- Seals a flat cover to a cast scanner case, to IP67, at 0 to 45 °C. Each scanner has two alike: 8,000 a year.
- Groove, measured from the middle of the case: centre line at x ±36.4 and y ±30.4. At each corner it steps inwards and passes 3.8 mm from a screw at (±33.5, ±26.5); the outer bends have a radius of 2.8.
- Groove section: 1.9 mm wide at the mouth, 1.2 mm deep, sides sloping 5°.
- The cover closes metal to metal over the groove. At the middle of the long sides its land is only 1.5 mm wide, from y 29.7 to 31.2.
- It must stay in the groove when the open part is turned over, and survive repeated opening.

Silicone keeps its spring over the temperature range and through repeated opening. The stepped loop is compression-moulded in one piece, so it has no joint to leak.

The section is 1.2 mm wide and 1.5 mm high. The closed cover presses it to 1.2 mm, a squeeze of 20%. Rubber keeps its volume, so the section must have somewhere to go: its 1.8 mm² fills 84% of the groove's 2.15 mm². Squeezed, it widens to about 1.5 mm, as much as the cover's narrowest land can take. A wider section would hang over the edge there.

A band narrower than its groove would fall out. Twelve round nubs, 2.1 mm across, therefore pinch in the 1.9 mm groove. They are 0.8 mm high and sit at mid-height, so they don't touch the cover and don't disturb the sealing faces.

The model, in FreeCAD:

```python
"""Cover gasket."""

import FreeCAD as App
import Part
from FreeCAD import Vector


def four(x, y, centre=0):
    """The corners of a rectangle whose centre lies on the x axis."""
    return [(centre + i * x, j * y) for i in (-1, 1) for j in (-1, 1)]


CORNER = 7.5
COVER_SCREWS = four(33.5, 26.5)
SEAL_HALF, SEAL_ROUND_SCREW, SEAL_CORNER = (36.4, 30.4), 3.8, 2.8
GASKET_W = 1.2
GASKET_H = 1.5
NUBS, NUB_D, NUB_H = four(8, SEAL_HALF[1]) + four(24, SEAL_HALF[1]) + four(SEAL_HALF[0], 14), 2.1, 0.8  # they hold the gasket in its groove


def upright_edges(shape):
    return [e for e in shape.Edges if e.BoundBox.ZLength > GASKET_H / 2]


def seal_line(grow):
    r = SEAL_ROUND_SCREW - grow
    half = CORNER + r
    corners = []
    for x, y in four(*(v + CORNER for v in COVER_SCREWS[-1])):
        corner = Part.makeBox(2 * half, 2 * half, GASKET_H, Vector(x - half, y - half, 0))
        corners.append(corner.makeFillet(r, upright_edges(corner)))

    hx, hy = SEAL_HALF[0] + grow, SEAL_HALF[1] + grow
    plate = Part.makeBox(2 * hx, 2 * hy, GASKET_H, Vector(-hx, -hy, 0)).cut(corners)
    outermost = [
        e
        for e in upright_edges(plate)
        if abs(abs(e.CenterOfMass.x) - hx) < 1e-4 or abs(abs(e.CenterOfMass.y) - hy) < 1e-4
    ]
    return plate.makeFillet(SEAL_CORNER + grow, outermost)


def seal_band(width):
    return seal_line(width / 2).cut(seal_line(-width / 2))


nubs = [
    Part.makeCylinder(NUB_D / 2, NUB_H, Vector(x, y, (GASKET_H - NUB_H) / 2))
    for x, y in NUBS
]

result = seal_band(GASKET_W).fuse(nubs).removeSplitter()
Part.show(result)
```
